A stepper motor stands behind a web, and its 8 mm shaft comes through with a belt pulley on it. The belt's pull is too much for the motor's own bearing, so the free end of the shaft needs support: about 133 N, toward the belt.

Datum: the web's front face on the motor's axis, with +x away from the belt. The pulley is 23 mm across its flanges and reaches from 2 to 21 mm above the web; the shaft ends at 25.5. The belt leaves toward −x. Use a ball bearing 8 × 14 × 4. The web is 8 mm thick and has two M3 threads at x 23, y ±8, and round the axis a 38.2 mm hole for the motor's pilot.

A carriage passes over the pulley with a notch 28 mm wide, whose closed end comes to x = −16.5. A cover lies 26 mm above the web. On one of the machine's four axes an end block begins at x = 28. We need 1200 a year.

The only side without belt or carriage is +x, so the steady is a bracket: a foot beyond the pulley and a roof reaching back over it. I mill it from 6061, outline and bearing seat from the top, then the room for the pulley from below.

It is 25 mm wide, which leaves 1.5 mm on each side in the notch, and 25.5 high, 0.5 under the cover. The roof is as thick as the bearing, 4 mm, and clears the pulley by 0.5. The foot starts 1.5 mm from the flanges and is 14.5 long, which ends it 0.5 before the end block; 133 N at 23.5 mm height bends it to about 5 MPa across its screw holes. Its inner edge overhangs the pilot hole, but from x = 19.1 outward it stands on the web across its full width. Tipping about that line, 3.9 mm from the screws, pulls each of them with 400 N, well under the 1.7 kN that 1 N m gives an M3.

The bearing is pressed into a 13.99 mm seat. The M3 screws have 3.4 mm holes, so the shaft itself centres the steady before they are tightened. Their heads are sunk to leave 18 mm of grip, out of the cover's way.

The part in OpenSCAD (millimetres):

```openscad
// Pulley steady. Carries the bearing for the free end of the motor's shaft, which centres it.

$fn = 96;
eps = 0.01;

CLEARANCE = 3.4;  // M3, ISO 273 medium
COUNTERBORE = 6.5;
LEAD_IN = 0.5;
PRESS_FIT = -0.01;
SHAFT = 8;
BELT_MID = 11.5;
PULLEY_L = 19;
PULLEY_W = BELT_MID - PULLEY_L / 2;
STEADY_BEARING = [SHAFT, 14, 4];  // ball bearing MR148ZZ
STEADY_W = 25;
STEADY_FOOT = [13, 27.5];
STEADY_SCREWS = [[23, -8], [23, 8]];
STEADY_GRIP = 18;
STEADY_ROOF = PULLEY_W + PULLEY_L + 0.5;

top = STEADY_ROOF + STEADY_BEARING[2];
near = STEADY_FOOT[0];
far = STEADY_FOOT[1];
half = STEADY_W / 2;

// A convex sketch through corners [x, y, radius] around the origin.
module outline(corners) {
    hull()
        for (c = corners)
            translate([c[0] - sign(c[0]) * c[2], c[1] - sign(c[1]) * c[2]])
                circle(r = c[2]);
}

module drill(d, depth) {
    translate([0, 0, -depth])
        cylinder(d = d, h = depth + eps);
}

module counterbore(depth, sink) {
    drill(CLEARANCE, depth);
    drill(COUNTERBORE, sink);
}

module lead_in(d) {
    translate([0, 0, -LEAD_IN])
        cylinder(r1 = d / 2, r2 = d / 2 + LEAD_IN + eps, h = LEAD_IN + eps);
}

difference() {
    linear_extrude(top)
        outline([[-half, -half, 10], [far, -half, 1], [far, half, 1], [-half, half, 10]]);

    translate([-half - eps, -half - eps, -eps])
        cube([near + half + eps, STEADY_W + 2 * eps, STEADY_ROOF + eps]);

    translate([0, 0, top]) {
        drill(STEADY_BEARING[1] + PRESS_FIT, STEADY_BEARING[2] + eps);
        lead_in(STEADY_BEARING[1] + PRESS_FIT);
    }

    for (p = STEADY_SCREWS)
        translate([p[0], p[1], top])
            counterbore(top + eps, top - STEADY_GRIP);
}
```
